- Protects a hydraulic motor that sticks out sideways from the end of a dredging head, where it would otherwise scrape along tank walls.
- Datum: motor axis at the outer face of the end plate that this part is fixed to.
- The motor with its bolt heads reaches 141 out. Its flange ears reach 66 forward and back, the body 48 down, and the hose fittings on top 77 up.
- Two hoses leave the fittings rearward.
- The motor goes in, and its two flange bolts are tightened, from the side.
- The plate offers a flat face at least from 180 behind the axis to 110 ahead, and from 80 below to 100 above. On it, about the axis, stands the motor's welded pad, 140 long, 110 high and 13 thick.
- Knocks: up to 2.5 kN at the outer end, from the front.
- Silt must fall out. 30 a year.

Only the front, the top and part of the underside need cover. The side must stay open for the motor and the rear for its hoses, so a sheet with two right-angle bends is enough: S235, 4 mm, laser-cut, folded to an inside radius of 8 and welded to the end plate by its edge.

It stands 150 out, 9 past the motor's bolt heads. The top lies 85 above the axis, 8 over the hose fittings, and runs back to 180 behind it to shelter the hoses. The front is 85 ahead, 19 clear of the flange and 15 of the pad. The underside, 65 down and 10 clear of the pad, returns only to 25 behind the axis; the rest is open and silt drops out there. The underside itself is a flat shelf 110 deep behind the closed front, and without a drain silt would stay on it. So it has two holes of 30 diameter, 50 ahead of the axis, at 50 and 110 out. The farthest spot, in the corner of front and end plate, is then 46 from a hole instead of 110 from the rear edge.

A 2.5 kN knock at the outer end makes 375 N m at the weld. The top alone, 265 x 4 on edge, has 46,800 mm3, so 8 MPa. The front is weaker where it is struck halfway up its free outer edge. Its plastic moment is 235 x 4² / 4 = 940 N mm per mm of width, and by yield lines, which fan out from the blow, it caves in at about (2 + π) x 940 = 4,830 N, or 4.8 kN. So it holds 2.5 kN, but may keep a shallow dent. The top's rear outer corner is cut off, 100 by 55.

The model, in build123d:

```python
"""Motor guard. Stands out beyond the hydraulic motor, and covers its hoses. It is open to the rear, and to the side for the motor to go in."""

from build123d import *

SHROUD_T, SHROUD_BEND_R, SHROUD_OUT = 4, 8, 150  # the motor's guard
SHROUD_LINE = [(-180, 85), (85, 85), (85, -65), (-25, -65)]  # its inside (forward, up), about the motor's axis
SILT_HOLE_D, SILT_HOLE_Y, SILT_HOLE_XS = 30, 50, (50, 110)  # in the underside


def bent_section(plane, inside, thickness, radius):
    """The section of a bent sheet, from the corners of its inner face, clockwise."""
    with BuildSketch(plane) as section:
        with BuildLine():
            FilletPolyline(*inside, radius=radius)
            offset(amount=thickness, side=Side.LEFT)
        make_face()
    return section.sketch


rear, top = SHROUD_LINE[0]
with BuildPart() as guard:
    extrude(bent_section(Plane.YZ, SHROUD_LINE, SHROUD_T, SHROUD_BEND_R), SHROUD_OUT, dir=(1, 0, 0))
    with BuildSketch(Plane.XY.offset(top)), Locations((SHROUD_OUT, rear)):
        Polygon((0, 0), (0, 100), (-55, 0), align=None)
    extrude(amount=SHROUD_T, mode=Mode.SUBTRACT)
    with Locations(*[(x, SILT_HOLE_Y, SHROUD_LINE[-1][1]) for x in SILT_HOLE_XS]):
        Hole(SILT_HOLE_D / 2, SHROUD_T)  # lets silt out

result = guard.part
```
